A racing boat's rudder hangs on an arm bolted to the transom. Inside the hull, the heads of its four M3 screws need something better than plastic to pull against. Datum: the arm's axis on the transom's inner face; first figure to starboard, second up.

- Screws at (-8.5, -8.5), (-8.5, 8.5), (8.5, 8.5) and (8.5, -0.5).
- Full helm puts 23 N m on the joint, bending it sideways.
- The transom is 6 mm of bonded plastic sheet and laminate.
- Stay clear of a fitting's nut that begins at -17, the deck at 12.5 up and its girder at 16 to starboard.
- Stay clear of M3 nuts centred at (13.3, -14.4) and (0.5, -20), 6.4 mm across corners.
- M3 × 14 screws must still pass through a 5 mm foot outside, which is tapped M3 and takes no nuts.
- Bilge water, sometimes salt. 300 a year.

Taken as a couple between screw columns 17 mm apart, 23 N m is 1,350 N, or about 680 N a screw. Under a bare 5.5 mm head that is some 46 MPa on the transom. Through 1.9 mm of metal each pull spreads, at 45 degrees, to a ring about 9 mm across, which brings it down to some 12 MPa. One plate serves all four heads.

The plate is flat with four holes, so it is laser cut, here from 1.9 mm 6061-T6, and anodised. With the 6 mm transom it leaves about 6 mm of a 14 mm screw, enough for the 5 mm foot.

The outline fills the room between the neighbouring nut, the deck and the girder. Its lower starboard corner is cut off on a slant, because a square corner would lie on the nut at (13.3, -14.4); the slant passes it by about 3 mm. The holes are 3.2 mm, close on the screws, and the corners are rounded to 3 mm.

The model, in CadQuery:

```python
"""Backing plate: x to starboard, y up, z aft. z = 0 is the face under the screw heads; the transom's inner face is at z = BACKING_T."""

import cadquery as cq

SNUG = 3.2
STANDOFF_HOLES = ((-8.5, -8.5), (-8.5, 8.5), (8.5, 8.5), (8.5, -0.5))
BACKING, BACKING_T = ((-15, -12), (4, -12), (15, -6), (15, 12), (-15, 12)), 1.9

result = (
    cq.Workplane("XY")
    .polyline(BACKING)
    .close()
    .extrude(BACKING_T)
    .edges("|Z")
    .fillet(3)
    .cut(
        cq.Workplane("XY")
        .pushPoints(STANDOFF_HOLES)
        .circle(SNUG / 2)
        .extrude(BACKING_T)
    )
)
```
